This tube is the main body of an engraved gift pen and houses its latch. Distances run from its front end.

- Front: sits flush with a 10.2 mm ring; a 9.0 mm spigot reaches 8.8 mm inside.
- Latch insert: nylon, at 43.4 to 64.8 mm, entered from the rear; 9.2 mm outside over its last 10.6 mm, 9.05 mm ahead of that. It must not turn, nor slide under 20 N rearwards or 80 N forwards. On the clip's side it can be dented 0.6 mm deep between 56 and 64 mm.
- Button: 8.9 mm outside, slides in the rear down to 64.8 mm.
- Clip, carried by the button: its root is 4 mm wide, lies 4 mm or more off the axis and comes forward to 77.9 mm; keep 0.3 mm clear. Its foot rubs between 46.4 and 53.8 mm.
- Surface: glossy black, with a 65 mm line for engraving opposite the clip.
- Quantity: 2,000,000 a year.

Drawn aluminium 6063-T6 tube of 10.2 mm with a 0.55 mm wall meets the ring and needs no turning. Its 9.1 mm bore grips the insert by 0.1 mm and leaves the button 0.2 mm of play. The tube is sawn, polished and black anodised, which suits engraving.

The rear is cut at 27 degrees. It ends at 76.2 mm under the clip, just over 1 mm clear of the root, and at 81.4 mm on the engraved side.

Two round dimples, 0.5 mm deep, are staked into the insert at 57.6 and 62.1 mm. They lie behind the foot's path and under the clip, so the foot never rubs them and they hardly show. Together they bear on about 1.5 mm²: 13 MPa at 20 N. At 80 N they would see 53 MPa, so the press fit must share that load, and this needs a test.

The model, in OpenSCAD:

```openscad
/*
Barrel, with its front end at z = 0 and the clip's side toward +x.

A size that ends in _AT is a distance from the pen's ball, with the point out; the front end lies at BARREL_AT.
*/

$fn = 96;
eps = 0.01;

BODY_D = 10.2;
BARREL_WALL = 0.55;
BARREL_BORE = BODY_D - 2 * BARREL_WALL;
RING_AT = 43.7;
RING_W = 1.1;
SPACER_L = 4;
BARREL_L = 78.8;  // along the axis; the rear end is shortest under the clip
SLANT = 27;
SPACER_AT = RING_AT + RING_W;
BARREL_AT = SPACER_AT + SPACER_L + RING_W;
DIMPLES_AT = [107.5, 112];
DIMPLE_R = 1.5;
DIMPLE_H = 0.5;

// The balls that the barrel's dimples are cut from, grown by a wall, for a piece that starts at front_at.
module dimples(front_at, wall) {
    for (station = DIMPLES_AT)
        translate([BODY_D / 2 + DIMPLE_R - DIMPLE_H, 0, station - front_at])
            sphere(r = DIMPLE_R + wall);
}

staked = true;

module bore() {
    difference() {
        translate([0, 0, -eps])
            cylinder(d = BARREL_BORE, h = BARREL_L + BODY_D + 2 * eps);
        if (staked)
            dimples(BARREL_AT, BARREL_WALL);
    }
}

module rear() {
    translate([0, 0, BARREL_L])
        rotate([0, SLANT, 0])
            translate([-2 * BODY_D, -2 * BODY_D, 0])
                cube([4 * BODY_D, 4 * BODY_D, 2 * BODY_D]);
}

module barrel() {
    difference() {
        cylinder(d = BODY_D, h = BARREL_L + BODY_D);
        bore();
        rear();
        if (staked)
            dimples(BARREL_AT, 0);
    }
}

barrel();
```
